Guests' orders must not mix, so each of the two bins in our delivery robot gets a removable wall down its middle. For large items hotel staff draw out the bin and lift the wall from it by hand; they also wipe it clean. That makes 6,000 a year.

Datum: the bin's floor, y forward. The wall stands in a groove between two ribs, 3.3 mm wide at its foot, 3.7 mm at its top and 14 mm high, from y = -137 to y = 210. The bin's end walls are at y = -140.5 and about y = 216.5; the front one is only 18 mm high.

The cabin's ceiling is 283 mm up at the back. The upper door's inner face leans in: y = 234 at the floor, 220 at 155 mm and 195 at 278 mm. Leave it at least 10 mm. The lower door's is some 30 mm further out, or more.

Bags lean on the wall in turns; take 10 N, 100 mm above the floor.

The groove sets the thickness: 3 mm leaves 0.3 mm of play at the foot and 0.7 mm at the top of the ribs, so the wall lifts out by hand. It stands loosely, though: its rounded foot meets the ribs 0.5 mm up, so it can tilt by 0.5 mm in 13.5 mm, and its upper edge leans up to 278 × 0.5 / 13.5 = 10 mm to either side. That still parts the orders, but the wall may knock as the robot drives. It is a plain plate in injection-moulded ABS, gated on its upper edge. Moulding can give rounded, wipeable edges, with only the gate to trim flush. Square edges would be harsh to the hands that lift the wall and would catch the cloth, so both faces have a radius of 0.5 mm all round. Between the two radii the edge keeps a flat 2 mm wide, which takes the gate and the mould's parting line.

It runs from y = -140 to y = 215, nearly the full length of the bin, so small items on the floor cannot slip round its ends. Above the 18 mm front wall they can: about 17 mm stays open to the upper door and about 50 mm to the lower one. From 188 mm up, where the front edge slopes back further, these gaps widen to about 64 mm and 110 mm at the wall's top. Loose small items must therefore be bagged. At 278 mm high it leaves about 5 mm under the ceiling at the back.

The front edge leans back with the door: y = 215 at the foot, about 199 at 188 mm up, and 131 where it rounds into the top edge. The corners there are well rounded, since hands reach in past them.

The ribs are its only support. A 10 N push acts 86 mm above them, which is 860 N mm. Over the full length the section modulus is 355 × 3² / 6 = 532 mm³, so the stress is 1.6 MPa. No stiffening ribs are needed.

The part in build123d (millimetres):

```python
"""Divider, drawn lying flat: x is the brief's y, y is the height above the bin's floor, and z runs through the thickness."""

import math
from build123d import *

BIN_BACK = -143
BIN_FRONT = 218
DIVIDER_T, DIVIDER_H = 3, 278
EDGE_R = 0.5  # on both faces, all round, for hands and cloths
Z = Vector(0, 0, 1)


def outline(corners, grow=0.0):
    """A face through corners (u, v) or (u, v, radius), with all sides moved out by grow."""
    spots = [Vector(*c[:2]) for c in corners]
    sense = math.copysign(1, sum(a.cross(b).Z for a, b in zip(spots, spots[1:] + spots[:1])))
    bends = []
    for k, corner in enumerate(corners):
        a, b = (spots[k] - spots[k - 1]).normalized(), (spots[(k + 1) % len(spots)] - spots[k]).normalized()
        turn = math.atan2(a.cross(b).Z, a.dot(b))
        tip = spots[k] + (a + b).normalized().cross(Z) * (sense * grow / math.cos(turn / 2))
        radius = max(corner[2] + grow * sense * math.copysign(1, turn), 0) if len(corner) > 2 else 0
        leg = radius * abs(math.tan(turn / 2))
        bends.append([tip - a * leg, tip + (b - a).normalized() * (radius / math.cos(turn / 2) - radius), tip + b * leg] if leg else [tip])
    edges = []
    for before, bend in zip(bends[-1:] + bends, bends):
        edges += [Edge.make_line(before[-1], bend[0])] if (before[-1] - bend[0]).length > 1e-5 else []
        edges += [Edge.make_three_point_arc(*bend)] if len(bend) > 1 else []
    face = Face(Wire(edges))
    return face if face.normal_at().Z > 0 else -face


with BuildPart() as divider:
    extrude(outline([(BIN_BACK + 3, 0, 2), (BIN_FRONT - 3, 0, 2), (BIN_FRONT - 3, 30, 20), (BIN_FRONT - 18, DIVIDER_H - 90, 60), (BIN_FRONT - 70, DIVIDER_H, 30), (BIN_BACK + 3, DIVIDER_H, 20)]), amount=DIVIDER_T)
    fillet([e for e in divider.edges() if abs(e.center().Z - DIVIDER_T / 2) > 1], EDGE_R)

result = divider.part
```
